Eight motor leads of an underwater vehicle plug in inside its hull, and this rack holds their sockets. Measure from the hull's axis: x sideways, y aft, z up.

- Sockets: 5.4 wide, 13.8 high, 18 long; mouths face aft at y = 136. Plugs of the same section stand out 8 mm behind them.
- Base: a flat metal heat sink at z = -36, 64 mm wide, with M3 threads at x = ±27, y = 141. Screw heads are 3 mm high.
- A tray covers everything ahead of y = 118; its two ears stand beyond x = ±40.
- The hull's bore is 102 mm.
- A fitter works from above with the hull off, and pulls each plug aft by hand.
- Dry and warm; 20 a year.

All eight sockets stand upright in one row, so every plug can be seen and reached from above. At 9 mm pitch the row is 72.4 mm wide, which fits between the tray's ears, and 3.4 mm of wall is left between pockets.

The rack is 8 mm thick, from y = 123 to 131, and grips the middle of each socket; both ends stay free for leads and plugs. Pockets are 0.2 mm larger than the sockets, which are glued in.

The sockets' centres lie at z = -22. The plugs' undersides are then at -28.9, just above the screw heads at -30. Two feet, 3 mm thick, reach back to those screws, and a solid web 62 mm wide stands on the heat sink and takes the pull on a plug. Printed PA12 gives the eight pockets without tooling and insulates between the motor circuits.

The part in build123d (millimetres):

```python
"""Socket rack."""

from build123d import *

SIDES = (1, -1)
CLEAR = {2: 2.4, 2.5: 2.9, 3: 3.4, 4: 4.5, 5: 5.5, 6: 6.6}  # clearance holes, ISO 273
SPREADER_TOP = -36
SPREADER_W = 64
SOCKET = (5.4, 18, 13.8)
SOCKET_Z = -22
SOCKET_PITCH = 9
SOCKET_X = [(k - 3.5) * SOCKET_PITCH for k in range(8)]
RACK_Y, RACK_WALL, RACK_FOOT, RACK_SCREWS = (123, 131), 2, 3, [(s * 27, 141) for s in SIDES]

front, rear = RACK_Y
with BuildPart() as rack:
    with BuildSketch(Plane.XZ.offset(-rear)):
        with Locations((0, SOCKET_Z)):
            RectangleRounded(2 * (SOCKET_X[-1] + RACK_WALL) + SOCKET[0], SOCKET[2] + 2 * RACK_WALL, 1)
        with Locations((0, SPREADER_TOP)):
            Rectangle(SPREADER_W - 2, SOCKET_Z - SPREADER_TOP, align=(Align.CENTER, Align.MIN))
        with Locations(*[(x, SOCKET_Z) for x in SOCKET_X]):
            Rectangle(SOCKET[0] + 0.2, SOCKET[2] + 0.2, mode=Mode.SUBTRACT)
    extrude(amount=rear - front)
    with BuildSketch(Plane.XY.offset(SPREADER_TOP)):
        for x, y in RACK_SCREWS:
            SlotCenterPoint((x, (y + rear) / 2), (x, y), 7)
    extrude(amount=RACK_FOOT)
    with Locations(*[(x, y, SPREADER_TOP + RACK_FOOT) for x, y in RACK_SCREWS]):
        Hole(CLEAR[3] / 2, RACK_FOOT)

result = rack.part
```
